This plate is the floor of a spraying drone's body; arms, legs and power parts all fix to it. Datum: its centre, nose toward -y.

- Arm clamps, 60 mm wide, on the four diagonals: M4 at 160 and 212 mm out, 24 mm either side
- Leg sockets: M4 at x ±93.4 and ±137.4, y ±68 and ±82
- Side covers: screw pairs 46 mm apart, 138 mm out on each side; M4 at the nose, M3 elsewhere
- Power board: M3 standoffs 44 mm out on both axes
- Power module: M3 at (±24, 70), 13.6 mm collar at (0, 64)
- Battery glands M12 at (±12, -10); tank socket M13 at (-100, 25); antenna M6 at (122, -35)

A hard landing puts up to 36 N m into the plate from each of four legs, two a side. The plate above gives no help with that. Expect spray and brine. We need 200 a year.

The legs decide the thickness. Two on one side bend the plate with 72 N m. Across the middle, less the holes, about 278 mm of width is left. At 2.5 mm that gives 289 mm³ and 249 MPa, half the yield of 7075-T6. At 1.5 mm it would be about 690 MPa, and the plate would stay bent.

Everything else is a flat pattern of holes, so the plate is laser-cut from sheet and anodised, with no tool to pay for at 200 a year. The body is 300 mm across its flats. Only the arms need more, so a 68 mm wide lobe runs out on each diagonal to 219 mm, just past the outer clamp. The outline's corners are rounded to 8 mm.

Screw holes have normal clearance: 4.5 mm for M4 and 3.4 mm for M3. The board's four holes are 4.2 mm, for standoffs pressed into the sheet, so nobody has to hold a nut below. 7075-T6, at about 87 HRB, is too hard for common ones to bite: they must be the hardened stainless kind that is made for stainless sheet.

CAD program (FreeCAD, mm):

```python
"""Bottom plate."""

import math
import FreeCAD as App
import Part
from FreeCAD import Vector

CLEAR = {3: 3.4, 4: 4.5, 5: 5.5, 6: 6.6}
CLINCH_HOLE = {3: 4.2, 4: 5.4}
BELLY_T = 2.5
BELLY_Z = 586
BODY_HALF, LOBE_R, LOBE_W, PLATE_ROUND = 150, 219, 68, 8
BATTERY_WAYS, TANK_WAY, MODULE_WAY = [(x, -10) for x in (-12, 12)], (-100, 25), (0, 64)  # cable ways in the bottom plate
GLAND_THREAD = (12, 1.5)
PANEL_THREAD = (13, 1)
MODULE_WAY_D = 14
COVER_OUT = 148
COVER_NUTS = [(x, 10) for x in (-23, 23)]
WHIP_AT = (122, -35)
MODULE_Y = 60
MODULE_SCREWS = [(x, MODULE_Y + 10) for x in (-24, 24)]
POWER_POSTS = [(44, 0), (-44, 0), (0, 44), (0, -44)]
ARM_ANGLES = (45, 135, 225, 315)
ARM_ROOT_R = 186
CLAMP_X = 26
CLAMP_SCREW_Y = 24
SKID_X = 320
FOOT_D = 36
SKID_Z = FOOT_D / 2
LEG_Y = 75
SPLAY = 18
LEG_RUN = (BELLY_Z - SKID_Z) / math.cos(math.radians(SPLAY))
LEG_TOP_X = SKID_X - LEG_RUN * math.sin(math.radians(SPLAY))
SOCKET_SCREWS = [(x, y) for x in (-42, 2) for y in (-7, 7)]


def drill(shape, points, d, depth):
    return shape.cut([Part.makeCylinder(d / 2, depth, Vector(x, y, 0)) for x, y in points])


def turned(points, angle):
    c, s = math.cos(math.radians(angle)), math.sin(math.radians(angle))
    return [(x * c - y * s, x * s + y * c) for x, y in points]


def plate_outline():
    side = BODY_HALF - LOBE_W / math.sqrt(2)
    corner = [(BODY_HALF, side), *turned([(LOBE_R, -LOBE_W / 2), (LOBE_R, LOBE_W / 2)], 45), (side, BODY_HALF)]
    points = [Vector(x, y, 0) for k in range(4) for x, y in turned(corner, 90 * k)]
    return Part.Face(Part.makePolygon(points + points[:1]))


CLAMP_SCREWS = [p for a in ARM_ANGLES for p in turned([(ARM_ROOT_R + x, y) for x in (-CLAMP_X, CLAMP_X) for y in (-CLAMP_SCREW_Y, CLAMP_SCREW_Y)], a)]
GEAR_SCREWS = [p for a in (0, 180) for p in turned([(LEG_TOP_X + x, leg + y) for leg in (-LEG_Y, LEG_Y) for x, y in SOCKET_SCREWS], a)]
PILLARS = [(x, y - COVER_OUT) for x, y in COVER_NUTS]
COVER_SCREWS = [p for k in (1, 2, 3) for p in turned(PILLARS, 90 * k)]

plate = plate_outline().extrude(Vector(0, 0, BELLY_T))
plate = plate.makeFillet(PLATE_ROUND, [e for e in plate.Edges if e.BoundBox.ZLength > BELLY_T / 2])
plate = drill(plate, CLAMP_SCREWS + GEAR_SCREWS + PILLARS, CLEAR[4], BELLY_T)
plate = drill(plate, COVER_SCREWS + MODULE_SCREWS, CLEAR[3], BELLY_T)
plate = drill(plate, POWER_POSTS, CLINCH_HOLE[3], BELLY_T)
plate = drill(plate, BATTERY_WAYS, GLAND_THREAD[0] + 0.3, BELLY_T)
plate = drill(plate, [TANK_WAY], PANEL_THREAD[0] + 0.3, BELLY_T)
plate = drill(plate, [MODULE_WAY], MODULE_WAY_D, BELLY_T)
plate = drill(plate, [WHIP_AT], CLEAR[6], BELLY_T)

result = plate
Part.show(result)
```
